A drone's folding arm needs a spring that holds it open and folded. The arm's round plastic eye, 4.7 mm in radius, turns beside your part and has two hollow notches of 3.5 mm radius.

Measure from the hinge axis, with v along the spring.
- At rest the spring's crest lies at v = 0, 4.34 mm from the axis, and presses with about 8 N.
- As the arm turns, the eye pushes the crest out to 4.70 mm. The force should then stay under 20 N, so a hand can fold it.
- Two slotted posts hold the ends. Their backs are 5.3 mm from the axis, and they support from v = -5.4 and v = 13.2 outward. The slots are 0.6 mm wide and end at v = -6.1 and 13.9.
- Height available: 7.0 mm.

The contact is greased. There are four hinges per drone: 400,000 a year.

The spring is loaded all its life, which rules out plastic. Spring-hard 301 stainless strip, blanked and formed in one stamping tool, doesn't creep or rust.

It is a beam 0.3 mm thick and 6.8 mm high, resting on both ends over 18.6 mm. The stiffness is 3EI x 18.6 / (5.4² x 13.2²) = 32 N/mm. The eye lifts the crest by 0.36 mm, so 8 N grows to about 19.5 N. The bending moment is then 75 N mm, and the stress 75 / 0.102 = about 735 MPa, which spring-hard strip bears.

The nose rises 0.67 mm with an outer radius of 2.0 mm, so it enters the 3.5 mm notches. Its bends, 30° at the feet and 60° at the crest, have an inner radius of 1.7 mm, nearly six thicknesses, which hard strip takes without cracking.

The shape shown is the loaded one. The strip is bent about 4.3° further at the crest beforehand, which raises the free crest by 8 / 32 = 0.25 mm, to give the 8 N. A sharp corner would need only 3.7°, but a round crest sinks under its corner as it is bent further. The stamping tool is trimmed to the 0.25 mm, which sets the force. Corners of 0.3 mm radius ease the ends into their slots.

The model, in FreeCAD:

```python
"""Detent leaf. Rests on both ends, along x, and is free to turn on them; its nose points up.

x is the brief's v. z = 0 is the strip's back, 5.3 mm from the hinge axis, and +z points to that axis; y runs along the strip's height, from its middle.
This is the loaded shape, as it sits in a notch. The strip is made with its crest bent about 4.3 degrees further, so that it stands 0.25 mm higher when free.
"""

import math
import FreeCAD as App
import Part
from FreeCAD import Vector

LEAF_T, LEAF_H, LEAF_V, LEAF_CORNER = 0.3, 6.8, (-6, 13.8), 0.3
LEAF_BEND, LEAF_BEND_R, LEAF_FLANK = 30, 1.7, 0.35  # its nose: slope of the flanks (the crest is bent by twice that), inner radius of the bends, straight between them
LEAF_MID_R = LEAF_BEND_R + LEAF_T / 2

bend = math.radians(LEAF_BEND)
flank = LEAF_MID_R * (math.tan(bend / 2) + math.tan(bend)) + LEAF_FLANK
run, rise = flank * math.cos(bend), flank * math.sin(bend)

# centres of the bends: one above each foot of the nose, one below its crest
foot_x = run + LEAF_MID_R * math.tan(bend / 2)
foot_z = LEAF_T / 2 + LEAF_MID_R
crest_z = LEAF_T / 2 + rise - LEAF_MID_R / math.cos(bend)


def side(foot_r, crest_r):
    """One long side of the strip's profile, from its low x end to its high x end."""
    y = -LEAF_H / 2
    foot = [Vector(-foot_x + foot_r * math.sin(a), y, foot_z - foot_r * math.cos(a)) for a in (0, bend / 2, bend)]
    crest = [Vector(crest_r * math.sin(a), y, crest_z + crest_r * math.cos(a)) for a in (-bend, 0, bend)]
    far_foot = [Vector(-p.x, y, p.z) for p in reversed(foot)]
    start, end = (Vector(x, y, foot[0].z) for x in LEAF_V)
    curves = [
        Part.LineSegment(start, foot[0]),
        Part.Arc(*foot),
        Part.LineSegment(foot[2], crest[0]),
        Part.Arc(*crest),
        Part.LineSegment(crest[2], far_foot[0]),
        Part.Arc(*far_foot),
        Part.LineSegment(far_foot[2], end),
    ]
    return [c.toShape() for c in curves], start, end


back, back_start, back_end = side(LEAF_BEND_R + LEAF_T, LEAF_BEND_R)
front, front_start, front_end = side(LEAF_BEND_R, LEAF_BEND_R + LEAF_T)
profile = Part.Wire(
    back
    + [Part.makeLine(back_end, front_end)]
    + front[::-1]
    + [Part.makeLine(front_start, back_start)]
)
leaf = Part.Face(profile).extrude(Vector(0, LEAF_H, 0))

# the upright edges at both ends
ends = [
    e for e in leaf.Edges
    if abs(e.CenterOfMass.z - LEAF_T / 2) < 1e-4
    and any(abs(e.CenterOfMass.x - x) < 1e-4 for x in LEAF_V)
]
leaf = leaf.makeFillet(LEAF_CORNER, ends)

result = leaf
Part.show(result)
```
